The end wall of a machine's steel base has a notch, through which a chain climbs to a conveyor. This part lines the notch between the wall and a guard that stands further in.

- Wall: 3 mm mild steel. The notch is 266 mm wide, centred, and 115 mm high, up to the underside of the base's top plate.
- Guard: its face stands 41.5 mm inward from the wall's inner face. Beside the chain, from 106 mm off the notch's centreline, it steps forward into the wall's notch and passes 2 mm above the liner's floor. It weighs about 0.5 kg, hangs from the liner by a lip under the liner's floor, and must come off for work on the chain. The lip's two M4 nuts sit 28 mm in from the wall's inner face, 70 mm off the centreline on the chain's side and 100 mm on the other.
- Chain: its pin ends run 130.5 mm from the notch's centreline, on one side, and must not touch.
- The lining closes the notch at the sides and below against crumbs, with at most 2 mm left open toward the guard.
- The base is painted as a whole.
- Quantity: 300 a year.

Three sides of the notch need closing, so I fold one strip into a U. Two bends replace two welded corners, and the laser and press brake that make the base's walls make this too. S235 of 3 mm matches the wall it is welded to, and is coated with it.

The metal lies outside the notch's outline: the U is 266 mm wide inside, flush with the cut edges. The chain's pins then pass the side at 2.5 mm. With the sheet turned inward, its face would stand at 130 mm and the pins, at 130.5 mm, would strike it.

The sides are 115 mm high and end under the top plate. The strip is 40 mm deep, which leaves 1.5 mm to the guard's face, so the two don't touch there.

Two 4.5 mm holes in the floor, 28 mm in from the wall, take M4 screws from above into the guard's lip. Two are enough for half a kilogram.

The model, in OpenSCAD:

```openscad
// Notch liner. x = 0 is the base's far end, y = 0 the notch's centreline, with the chain at +y,
// and z = 0 the floor that the machine stands on.

$fn = 96;

BASE_LENGTH = 1070;
BASE_TOP = 660;
CLEAR_4 = 4.5;  // ISO 273 medium

SHELL = 3;
TOP_UNDER = BASE_TOP - 10;
NOTCH_HALF = 133;
NOTCH_BOTTOM = 535;
NOTCH_BACK = BASE_LENGTH - 43;
NOTCH_SCREWS = [for (y = [-100, 70]) [BASE_LENGTH - 31, y]];

BEND = SHELL;  // inside radius
eps = 0.01;

// A notch's outline, open at the top, with its two lower corners rounded.
module notch(half, bottom, top, radius) {
    hull() {
        for (side = [-1, 1])
            translate([side * (half - radius), bottom + radius])
                circle(radius);
        translate([-half, top - 1])
            square([2 * half, 1]);
    }
}

// Bent sheet, with its bends along X.
module folded(start, end, thickness) {
    translate([start, 0, 0])
        rotate([90, 0, 90])
            linear_extrude(end - start)
                difference() {
                    notch(NOTCH_HALF + thickness, NOTCH_BOTTOM - thickness, TOP_UNDER, BEND + thickness);
                    notch(NOTCH_HALF, NOTCH_BOTTOM, TOP_UNDER + eps, BEND);
                }
}

module drill(start, end, diameter, places) {
    for (p = places)
        translate([p[0], p[1], start - eps])
            cylinder(d = diameter, h = end - start + 2 * eps);
}

difference() {
    folded(NOTCH_BACK, BASE_LENGTH - SHELL, SHELL);
    drill(NOTCH_BOTTOM - SHELL, NOTCH_BOTTOM, CLEAR_4, NOTCH_SCREWS);
}
```
